An easel's two front legs are held apart by two links that meet on a centre pin; this is the right one. Measure from the centre pin's axis, where it crosses the plane of the legs' front faces.

Both pivots are 8 mm thick and 230 mm apart. At the outer one the link runs on a 1 mm washer on the leg's front face. At the centre the left link, 22 mm wide with a round end, lies 1 to 4 mm ahead of the plane. A 1 mm washer fills the gap behind it, and the pin's head is 3.5 mm behind the plane.

Open, the link rises 2 degrees outward. Its upper edge meets a stop 11.7 mm above the pin and 20 mm out. Folded, each link stands 9.8 degrees from upright, with the leg's inner face 26.5 mm from the middle.

A hand on the centre puts 50 N on the outer pivot. 20,000 a year, indoors.

The link has to start behind its partner and end in front of the leg. The step is 4 mm: the partner's 3 mm plus the washer's 1 mm.

Flat strip does this with one shallow crank. S355, 3 mm thick, fits the 3.5 mm behind the plane. The 22 mm width puts the upper edge 11 mm above the pin, where the stop expects it. Bending is largest at the stop: 50 N x 210 mm = 10.5 N m, or 43 MPa.

The place of the crank matters. Folded, the two links overlap until about 64 mm from the pin, so the crank starts just past 65 mm. At 10 degrees it is finished by 90 mm, before the link's edge reaches the leg.

The blank is punched with its 8.3 mm holes in one stroke, then cranked on a press brake, tumbled and powder coated. The ends are round, so they turn without catching.

CAD program (FreeCAD, mm):

```python
"""Cranked link. The right link, whose inner end lies on z = 0.

The origin is on the centre pin's axis, 3 mm behind the plane of the legs' front faces; x runs outward and z forward.
"""

from math import radians, tan

import FreeCAD as App
import Part
from FreeCAD import Vector

PIN = 8
PLAY = 0.3
PIN_HOLE = PIN + PLAY
THIN = 1
LINK, LINK_W, LINK_T = 230, 22, 3  # hole to hole, width, thickness
CRANK = LINK_T + THIN  # takes the right link behind the left one
CRANK_AT, CRANK_ANGLE, CRANK_R = 66, 10, 6  # from the centre, clear of the other link and of the leg when folded


def bar(length, thickness):
    """Round ends, and a hole in each; the first is the origin."""
    r = LINK_W / 2
    outline = Part.Wire(
        [
            Part.LineSegment(Vector(0, -r, 0), Vector(length, -r, 0)).toShape(),
            Part.Arc(Vector(length, -r, 0), Vector(length + r, 0, 0), Vector(length, r, 0)).toShape(),
            Part.LineSegment(Vector(length, r, 0), Vector(0, r, 0)).toShape(),
            Part.Arc(Vector(0, r, 0), Vector(-r, 0, 0), Vector(0, -r, 0)).toShape(),
        ]
    )
    solid = Part.Face(outline).extrude(Vector(0, 0, thickness))
    for x in (0, length):
        solid = solid.cut(Part.makeCylinder(PIN_HOLE / 2, thickness + 2, Vector(x, 0, -1)))
    return solid


def edge_at(shape, x, z):
    """The edge across the sheet at a corner of its section."""
    return min(shape.Edges, key=lambda e: e.CenterOfMass.distanceToPoint(Vector(x, 0, z)))


run = CRANK / tan(radians(CRANK_ANGLE))
miter = LINK_T / 2 * tan(radians(CRANK_ANGLE / 2))  # from the middle line's corners to those of the faces, along x

# corners of the section at the two bends
under_1, over_1 = (CRANK_AT + miter, 0), (CRANK_AT - miter, LINK_T)
under_2, over_2 = (CRANK_AT + run + miter, CRANK), (CRANK_AT + run - miter, CRANK + LINK_T)

section = [
    (-LINK_W, 0),
    under_1,
    under_2,
    (LINK + LINK_W, CRANK),
    (LINK + LINK_W, CRANK + LINK_T),
    over_2,
    over_1,
    (-LINK_W, LINK_T),
]
outline = Part.makePolygon([Vector(x, -LINK_W, z) for x, z in section + section[:1]])
sheet = Part.Face(outline).extrude(Vector(0, 2 * LINK_W, 0))
# inside of the bends
sheet = sheet.makeFillet(CRANK_R, [edge_at(sheet, *over_1), edge_at(sheet, *under_2)])
# outside of the bends
sheet = sheet.makeFillet(CRANK_R + LINK_T, [edge_at(sheet, *under_1), edge_at(sheet, *over_2)])

result = sheet.common(bar(LINK, LINK_T + CRANK))
Part.show(result)
```
